This piece is the fixed core of a drone's rotor motor: it holds the wound stator outside and two bearings inside, and seats on the arm's pod. Heights count up from the pod's face: the stator has a 44 mm bore, is 20 mm long and starts at 5.5 mm, with coil ends reaching down to 3 mm; the bearings, 24 mm outside and 6 mm wide, start at −1.5 and 18 mm with a spacer between their outer rings; the pod has a 28.05 mm register 1.7 mm deep, four M4 screws from below on a 36 mm circle, and three holes for phase leads in a row at 7 mm pitch, 31 mm from the axis and midway between two screws. It takes 150 N of upward thrust, 5.2 N m of torque and the stator's heat, in spray-laden air, under a rotating ring 89 mm across that ends at 4.5 mm; 1,800 a year.

Bearings, stator and register must share one axis, so this is a turned piece. Aluminium 6061 carries the stator's heat to the pod, and anodising protects it.

Thrust pulls the upper bearing upward, so the 24 mm bore ends at 24 mm height in a lip with a 21 mm opening. The lip is 1.5 mm thick, and 150 N shears it at under 2 MPa.

Outside, a 48 mm shoulder sets the stator's height, and the seat is 0.06 mm under the stator's bore to leave room for adhesive. The flange is 89 mm across and 2 mm thick. It clears the coils by 1 mm and leaves a 2.5 mm slit below the ring for cooling air.

The 28 mm spigot is 1.5 mm long in a 1.7 mm register, so the base seats on its flange alone and the screws don't squeeze the bearings. Their threads run 9 mm up into the thick wall between bearing and stator.

CAD program (build123d, mm):

```python
"""Motor base. Carries the stator outside and both bearings inside; its lip takes the thrust.

Z runs up the motor's axis from the height of the arm's axis, so the pod's face lies at z = 20.
"""

import math
from build123d import *

PITCH = {3: 0.5, 4: 0.7, 6: 1}
LEAD_IN = 0.5
POD_TOP = 20
MOTOR_PCD, SHAFT_ROOM, PHASE_X, PHASE_Y, PHASE_HOLE = 36, 21, 31, (-7, 0, 7), 4.5
MOTOR_D = 89
STATOR_BORE = 44
STACK_Z = 25.5
STACK = 20
BASE_T, SPIGOT_D, SPIGOT_Z, SHOULDER_D = 2, 28, 18.5, 48
BEARING_D = 24
BEARING_W = 6
BEARING_Z = (SPIGOT_Z, 38)


def ring_of(radius, count=4, start=45):
    turns = [math.radians(start + 360 * k / count) for k in range(count)]
    return [(radius * math.cos(t), radius * math.sin(t)) for t in turns]


def level(z, facing=1):
    """A plane at height z that faces up or down; its y is mirrored if it faces down."""
    return Plane((0, 0, z), x_dir=(1, 0, 0), z_dir=(0, 0, facing))


def circles(plane, spots, d):
    with BuildSketch(plane) as sketch:
        with Locations(*spots):
            Circle(d / 2)
    return sketch.sketch


def outline(points, plane=Plane.XZ):
    with BuildSketch(plane) as sketch:
        Polygon(*points, align=None)
    return sketch.sketch


def bore(plane, d, depth, spots=((0, 0),), taper=0):
    """Flat-bottomed holes, from the plane into the piece behind it."""
    extrude(circles(plane, spots, d), amount=depth, dir=-plane.z_dir, taper=taper, mode=Mode.SUBTRACT)


def pierce(plane, d, spots=((0, 0),), reach=60):
    extrude(circles(plane, spots, d), amount=reach, both=True, mode=Mode.SUBTRACT)


def tap(plane, d, depth, spots):
    """Blind tapped holes, drilled three pitches deeper than the thread."""
    bore(plane, d, depth, spots)
    bore(plane, d - PITCH[d], depth + 3 * PITCH[d], spots)


MOTOR_SCREWS = ring_of(MOTOR_PCD / 2)
PHASE_HOLES = [(PHASE_X, y) for y in PHASE_Y]
MOTOR_THREAD = 9
STACK_TOP = STACK_Z + STACK
BASE_TOP_PROFILE = [(STATOR_BORE / 2 - 0.03 - LEAD_IN, STACK_TOP), (STATOR_BORE / 2 - 0.03, STACK_TOP - LEAD_IN), (STATOR_BORE / 2 - 0.03, STACK_Z),
                    (SHOULDER_D / 2, STACK_Z), (SHOULDER_D / 2, POD_TOP + BASE_T), (MOTOR_D / 2, POD_TOP + BASE_T)]
BASE_FOOT_PROFILE = [(SPIGOT_D / 2 - 0.3, SPIGOT_Z), (SPIGOT_D / 2, SPIGOT_Z + 0.3), (SPIGOT_D / 2, POD_TOP), (MOTOR_D / 2, POD_TOP)]
BASE_BORE_PROFILE = [(BEARING_D / 2 + 0.3, SPIGOT_Z), (BEARING_D / 2, SPIGOT_Z + 0.3), (BEARING_D / 2, BEARING_Z[1] + BEARING_W),
                     (SHAFT_ROOM / 2, BEARING_Z[1] + BEARING_W), (SHAFT_ROOM / 2, STACK_TOP)]

with BuildPart() as base:
    revolve(outline(BASE_TOP_PROFILE + BASE_FOOT_PROFILE[::-1] + BASE_BORE_PROFILE), Axis.Z)
    tap(level(POD_TOP, -1), 4, MOTOR_THREAD, MOTOR_SCREWS)
    pierce(Plane.XY, PHASE_HOLE, PHASE_HOLES)

result = base.part
```
